Warm air leaves a container's equipment room through its end wall. This part joins the weather louvre outside to the fan plate inside and seals the passage through the wall.

- Datum: the container's outer end plane, and the centre of the wall opening.
- Wall: corrugated steel, 14 to 52 mm behind the plane, with an opening of 1200 x 500 mm.
- Louvre: body 1100 x 400 mm, reaching 70 mm behind its flange. The flange is 1150 x 450 mm and 3 mm thick, and must stay behind the end plane.
- Fan plate: steel, 1220 x 520 x 6 mm, with two 320 mm fan openings 270 mm to each side of centre.
- Leave at least 40 mm between louvre and fan plate for the air to spread.
- Load: louvre 12.5 kg, plate 22 kg, two fans of 5.5 kg.
- Outdoor weather; 200 a year.

The part has to be a frame for the louvre and a short duct at once. One folded pan does both: a face with a window, and four flanges that pass through the wall. At 200 a year, laser cutting and folding need no tool of their own. I use 2 mm S235, which welds readily to wall, louvre and plate, and paint it after welding.

The pan measures 1197 x 497 mm, 3 mm less each way than the opening. At the opening's full size it would have no play, and a folded pan that comes out slightly large wouldn't go in. The smaller pan leaves 1.5 mm on each side for the weld to bridge. Its window is 1102 x 402 mm, 1 mm clear of the louvre's body on each side. The louvre's flange laps the remaining face by 24 mm all round. With the face 8 mm behind the end plane, the 3 mm flange stays 5 mm inside it.

The flanges are 120 mm deep. Less the louvre's 70 mm, this leaves 50 mm for the air, and their ends give the fan plate a seat on all four sides. The corners are relieved, so that the four bends don't run into each other; welding has to close them against the weather. The flanges' ends alone would stand 4.2 mm apart there over the full 120 mm, too wide for a weld in 2 mm sheet to bridge. So a 5 mm square steel rod, 120 mm long, lies in each corner and is welded to both flanges and the face. It fills the 5 x 5 mm relief flush with the outside, so that the pan still passes through the opening.

CAD program (OpenSCAD, mm):

```openscad
// Vent box. The origin is the centre of the face's outer side, 8 mm behind the container's end plane; z points into the room, y up.

$fn = 96;

LOUVRE_W = 1100;
LOUVRE_H = 400;
VENT_W = 1197;  // 3 less each way than the wall's opening
VENT_H = 497;
VENT_D = 120;
VENT_T = 2;
eps = 0.01;

// A w x h area that stands on the x axis, its two lower corners rounded.
module cup(w, h, r) {
    hull() {
        for (x = [-1, 1])
            translate([x * (w / 2 - r), r]) circle(r);
        translate([-w / 2, r]) square([w, h - r]);
    }
}

// Section of a channel, w over its legs and h high, its back centred on the origin.
// The sheet is t thick and bent to an inside radius of t.
module trough(w, h, t) {
    difference() {
        cup(w, h, 2 * t);
        translate([0, t]) cup(w - 2 * t, h, t);
    }
}

// A sheet l x w on z = 0 with four flanges h high; the corners are relieved, and a square rod is welded into each.
module pan(l, w, h, t) {
    rotate([90, 0, 90])
        linear_extrude(l - 5 * t, center = true) trough(w, h, t);
    rotate([90, 0, 0])
        linear_extrude(w - 5 * t, center = true) trough(l, h, t);
    rod = 2.5 * t;
    for (x = [-1, 1], y = [-1, 1])
        translate([x * (l - rod) / 2, y * (w - rod) / 2, h / 2])
            cube([rod, rod, h], center = true);
}

// Cutter for a w x h window with corner radius r, reaching depth to each side of z = 0.
module window(w, h, r, depth) {
    linear_extrude(2 * depth, center = true)
        offset(r) square([w - 2 * r, h - 2 * r], center = true);
}

difference() {
    pan(VENT_W, VENT_H, VENT_D, VENT_T);
    window(LOUVRE_W + 2, LOUVRE_H + 2, 2, VENT_T + eps);
}
```
